The back of a humanoid's left hand is open machinery and needs a cover that looks like a hand.

Datum: the palm plate's rear face for height; distance down the hand from the wrist flange; sideways from the middle.
- Palm plate: 5.5 mm thick, 84 mm wide near the knuckles, narrower toward the wrist.
- On it stand four finger actuators, 11 mm wide and 11 mm high, at ±10 and ±30 mm sideways, from 38 to 78 mm down. Their wires loop between them.
- A converter, 6 mm high, lies between 24 and 37 mm down.
- A round cuff of 42 mm diameter ends 16 mm down. The finger roots begin at 87 mm and must swing freely.
- Two 2.9 mm tapping screws come through the palm plate from the front and stand 8.5 mm out of it: one in the middle, 72 mm down, and one 20 mm toward the little finger, 58 mm down. No fastener may show on the back.
- The same screws hold a pad on the plate's front. The cover must meet the pad's edge 2.5 mm below the plate's rear face.
- It will be knocked on tables. 50 a year.

A free-form shell at 50 a year suits sintered nylon. PA12 is tough enough for knocks; it is painted black.

The wall is 1.6 mm thick, except on the flanks between the cuff and some 35 mm down. There the cover widens fast, and as drawn the wall thins to about 0.9 mm, too little for knocks. Before it is made, the inside must come in there by up to 1 mm on each side, which brings the wall back to 1.6 mm and still clears plate and converter. From 46 mm wide at the cuff the cover grows to 92 mm at the knuckles, and its crown falls from 21.5 to 15.5 mm above the plate, so it clears the actuators and their wires. Its edge reaches 2.5 mm below the plate's rear face and covers nearly half of the plate's edge.

Both ends are open. The shell starts 0.5 mm below the cuff and stops at 83 mm, 4 mm before the finger roots.

The two screws end in posts that grow from the shell's inside and stand on the plate. Between neighbouring actuators 9 mm is free, so the posts are 7 mm thick. Their 2.3 mm blind pilot holes take tapping screws, and nothing shows outside.

The model, in CadQuery:

```python
"""Left hand back. half: 1 the back of the hand, -1 the pad of the palm.

The origin is the middle of the wrist flange. x points out of the back, with the palm plate's rear face at x = 1.5; y points toward the little finger, and z toward the wrist.
"""

import math
import cadquery as cq

TAPPING_PILOT = 2.3
WALL = 2
POST_D = 7  # screw posts in the covers
PALM_X = (-4, 1.5)
HAND_ROWS = [(16.5, -23, 23, 23, 2.5, -1), (40, -42, 42, 22, 5, -1), (62, -46, 46, 19, 6, -1), (83, -46, 46, 17, 7, -1)]  # distance from the wrist, y0, y1, height, power, seam
FINGER_PITCH = 20
HAND_CLAMPS = [(0, -72), (FINGER_PITCH, -58)]  # y and z of the screws
CLAMP_LENGTH = 16


def section(x, y0, y1, z1, power, mid):
    """The outline at x down the hand: y0 to y1 wide at height mid, up to z1 high. power: 2 is an ellipse, 6 nearly square."""
    y, half, high = (y0 + y1) / 2, (y1 - y0) / 2, z1 - mid
    turns = [k * math.pi / 400 for k in range(401)]
    rise = [abs(math.sin(t)) ** (2 / power) if 0 < k < 400 else 0 for k, t in enumerate(turns)]
    fine = [cq.Vector(mid + high * r, y + half * math.copysign(abs(math.cos(t)) ** (2 / power), math.cos(t)), -x) for t, r in zip(turns, rise)]
    run = [0]
    for a, b in zip(fine, fine[1:]):
        run.append(run[-1] + (b - a).Length)
    points = [fine[0]]
    for k in range(1, 12):
        s = run[-1] * k / 12
        i = max(j for j, r in enumerate(run) if r <= s)
        points.append(fine[i] + (fine[i + 1] - fine[i]) * ((s - run[i]) / (run[i + 1] - run[i])))
    points.append(fine[-1])
    ways = [cq.Vector(way * run[-1] / 12, 0, 0) for way in (1, -1)]
    arch = cq.Edge.makeSpline(points, tangents=ways, parameters=list(range(13)), scale=False)
    seam = cq.Edge.makeLine(cq.Vector(mid, y0, -x), cq.Vector(mid, y1, -x))
    return cq.Wire.assembleEdges([arch, seam])


def even(rows, count):
    """Rows at even steps, on curves that pass through the given ones and never overshoot them."""
    steps = [math.hypot(b[0] - a[0], max(abs(v - u) for u, v in zip(a[1:4], b[1:4]))) for a, b in zip(rows, rows[1:])]
    rates = [[(v - u) / h for u, v in zip(a, b)] for a, b, h in zip(rows, rows[1:], steps)]
    slopes = [rates[0], *([2 * p * q / (p + q) if p * q > 0 else 0 for p, q in zip(a, b)] for a, b in zip(rates, rates[1:])), rates[-1]]
    out = []
    for i in range(count):
        s, k = i * sum(steps) / (count - 1), 0
        while k < len(steps) - 1 and s > steps[k]:
            s, k = s - steps[k], k + 1
        t, h = s / steps[k], steps[k]
        out.append([(1 + 2 * t) * (1 - t) ** 2 * a + t * (1 - t) ** 2 * h * p + t * t * (3 - 2 * t) * b + t * t * (t - 1) * h * q for a, b, p, q in zip(rows[k], rows[k + 1], slopes[k], slopes[k + 1])])
    return out


def body(rows, wall=0.0, count=10):
    """A smooth solid through rows, above the seam. With wall: the room inside, which runs out past the seam and both ends."""
    if wall:
        inner = []
        for k, (x, y0, y1, z1, power, mid) in enumerate(rows):
            a, b = rows[max(k - 1, 0)], rows[min(k + 1, len(rows) - 1)]
            d0, d1, dz = (wall * math.hypot(1, (b[i] - a[i]) / (b[0] - a[0])) for i in (1, 2, 3))
            inner.append((x, y0 + d0, y1 - d1, z1 - dz, power, mid - 1))
        first, last = inner[0], inner[-1]
        rows = [(first[0] - 1, *first[1:]), *inner[1:-1], (last[0] + 1, *last[1:])]
    return cq.Workplane(obj=cq.Solid.makeLoft([section(*r) for r in even(rows, count)]))


posts = cq.Workplane("YZ", origin=(PALM_X[1], 0, 0)).pushPoints(HAND_CLAMPS).circle(POST_D / 2).extrude(90)
pilots = (
    cq.Workplane("YZ", origin=(PALM_X[0] - WALL, 0, 0))
    .pushPoints(HAND_CLAMPS)
    .circle(TAPPING_PILOT / 2)
    .extrude(CLAMP_LENGTH + 1.5)
)
room = body(HAND_ROWS, WALL - 0.4).cut(posts)

result = body(HAND_ROWS).cut(room).cut(pilots)
```
